- One of two side plates of a double hinge between a mast and a boom. The pair stands 45 mm apart; 20 plates a year.
- Datum: midway between the two hinge axes, which lie at (±61, 0). Both turn on M10 bolts with 20 mm washers.
- Two actuators push between the plates, on M8 bolts at (±35, 138), with 2000 N each.
- Each actuator's motor, 46 mm in diameter, sticks out sideways past the plate. Its axis is 55 mm from the M8 bolt, and it swings from above the plate to beside its sloping flank.
- Spacers with M5 threads tie the pair at (±13, 28) and (±13, 117).
- Side load: up to 100 N m bends the pair sideways when the arm slews.
- Outdoors, in plain view, and hands come near the edges.

All forces lie in the plate's plane or come as push and pull between the pair, so a flat plate suits. It is laser-cut from 5 mm 6061-T6, tumbled to take off the sharp edges, and anodised.

The outline is a band drawn round the four main holes, with a radius of 16 mm at the hinges and 13 mm at the actuators. That leaves 10.7 and 8.7 mm of metal round the holes and seats the M10 washers fully. The straight flanks between them keep about 15 mm from an actuator's motor when it lies beside the plate.

Each plate takes half of an actuator's 2000 N: 1000 / (8 × 5) = 25 MPa on the hole's wall. The plates' middles are 50 mm apart, so 100 N m sideways becomes 2 kN of push in one and pull in the other. Four spacers, two near the hinges and two near the actuators, keep them from spreading.

CAD program (CadQuery, mm):

```python
"""Shoulder plate."""

import math
import cadquery as cq

SIDES = (-1, 1)
CLEAR = {3: 3.4, 4: 4.5, 5: 5.5, 6: 6.6, 8: 8.5, 10: 10.5}
SHOULDER_L = 122
KNUCKLE_T = 5
SHOULDER_PIN = (35, 138)
SHOULDER_SPACERS = [(s * 13, y) for s in SIDES for y in (28, 117)]
PIVOT_R = 16
PIN_R = 13


def belt_line(a, ra, b, rb):
    """The two tangent points of the straight run that passes from circle a to circle b, anticlockwise round both."""
    run = (b[0] - a[0], b[1] - a[1])
    angle = math.atan2(run[1], run[0]) - math.acos((ra - rb) / math.hypot(*run))
    normal = (math.cos(angle), math.sin(angle))
    return (
        (a[0] + normal[0] * ra, a[1] + normal[1] * ra),
        (b[0] + normal[0] * rb, b[1] + normal[1] * rb),
    )


def band(circles):
    """The outline of a band drawn round (centre, radius) circles, listed anticlockwise."""
    runs = [belt_line(*a, *b) for a, b in zip(circles, circles[1:] + circles[:1])]
    outline = cq.Workplane("XY").moveTo(*runs[0][0])
    for (_, end), (following, _) in zip(runs, runs[1:] + runs[:1]):
        outline = outline.lineTo(*end).tangentArcPoint(following, relative=False)
    return outline.close()


pivots = [(s * SHOULDER_L / 2, 0) for s in SIDES]
pins = [(-s * SHOULDER_PIN[0], SHOULDER_PIN[1]) for s in SIDES]
shape = band([(p, PIVOT_R) for p in pivots] + [(p, PIN_R) for p in pins])
for spots, screw in ((pivots, 10), (pins, 8), (SHOULDER_SPACERS, 5)):
    shape = shape.pushPoints(spots).circle(CLEAR[screw] / 2)

result = shape.extrude(KNUCKLE_T / 2, both=True)
```
